Two of these arms lift and tip a robot's tray through 60 degrees. Datum: the tilt shaft's axis with the tray level, x toward the tray, y up.

- Shaft 12 mm, with a 4 mm key standing 1.5 mm proud. A 6 mm pin at x = 25 ties the arm to a plate beside it.
- The tray's frame rests at y = 58 and is held by M5 screws from above at x = 92 and 176, which reach 9 mm into the arm.
- A cover lies from y = 46.5 to 49. The arm passes it in a slot 12 mm wide, from x = -1.5 to 186.5, and must clear the slot's end at full tilt.
- A 10 mm round rubber stop at x = 0, y = 30 should be met about 5 degrees past full tilt.
- Worst load: 137 N down at x = 204 from an item that is started gently, and 20 N at x = 154 from the tray.

Paper dust, indoors. 4,000 a year.

A straight arm from shaft to tray would hit the cover at the slot's end when tipped. So the arm runs out low, rises at x = 57 to 79 and carries the tray on a bar along the top. At 60 degrees the cover's edge lies in the crook. The low part's upper edge is at y = 7.5, which meets the stop at about 65 degrees.

It is laser cut from 8 mm C45 plate, which leaves 2 mm to each side of the slot. The bore and the pin hole are reamed, the keyway broached and the top edge tapped. Zinc keeps rust off, with the fits plugged during plating.

The bar is 11 mm deep to give the screws their thread. An M5 hole leaves only 1.5 mm of metal on each side, and that is the weakest section: 137 x 112 / 60.5 mm3 = 254 MPa, and about 20 more from the tray, against about 340 MPa yield. The arm should be load-tested there.

The model, in build123d:

```python
"""Tilt arm."""

from build123d import *

TRAY_SCREW_Y = (-62, 22)
TRAY_SEAT_Z = 134
SHAFT_D = 12
SPACER_PLAY = 0.03
SLIP_BORE_D = SHAFT_D + SPACER_PLAY
DOWEL_GRIP = 0.02
TILT_Y = -154
TILT_Z = 76
ARM_T, ARM_HUB_R = 8, 14
ARM_TOP = TRAY_SEAT_Z - TILT_Z
ARM_BAR = 11
ARM_OUTLINE = [(0, -9), (50, -9), (73, 1), (79, ARM_TOP - ARM_BAR), (184, ARM_TOP - ARM_BAR), (184, ARM_TOP),
               (62, ARM_TOP), (57, 22), (39, 7.5), (0, 7.5)]
ARM_RADII = (30, 14, 6, 2, 2, 10, 8, 12)
KEY_W = 4
KEYWAY_TO = 7.8
PIN_D = 6
ARM_PIN_AT = 25


def keyed_bore(d, key_w, key_to):
    with BuildSketch() as bore:
        Circle(d / 2)
        Rectangle(key_to, key_w, align=(Align.MIN, Align.CENTER))
    return bore.sketch


def hub_holes():
    """The keyed bore for the shaft and the hole for the pin."""
    with BuildSketch() as holes:
        add(keyed_bore(SLIP_BORE_D, KEY_W, KEYWAY_TO))
        with Locations((ARM_PIN_AT, 0)):
            Circle((PIN_D - DOWEL_GRIP) / 2)
    return holes.sketch


def arm_blank():
    with BuildSketch() as blank:
        Polygon(*ARM_OUTLINE, align=None)
        for corner, radius in zip(ARM_OUTLINE[1:-1], ARM_RADII):
            fillet(blank.vertices().sort_by_distance((*corner, 0))[0], radius)
        Circle(ARM_HUB_R)
        fillet(blank.vertices().filter_by_position(Axis.X, 1, ARM_HUB_R - 1), 10)
    return blank.sketch


with BuildPart() as part:
    extrude(arm_blank(), amount=ARM_T, dir=(0, 0, 1))
    extrude(hub_holes(), amount=ARM_T, mode=Mode.SUBTRACT)
    with Locations(*[Location((y - TILT_Y, ARM_TOP, ARM_T / 2), (-90, 0, 0)) for y in TRAY_SCREW_Y]):
        Hole(2.5, ARM_BAR)

result = part.part
```
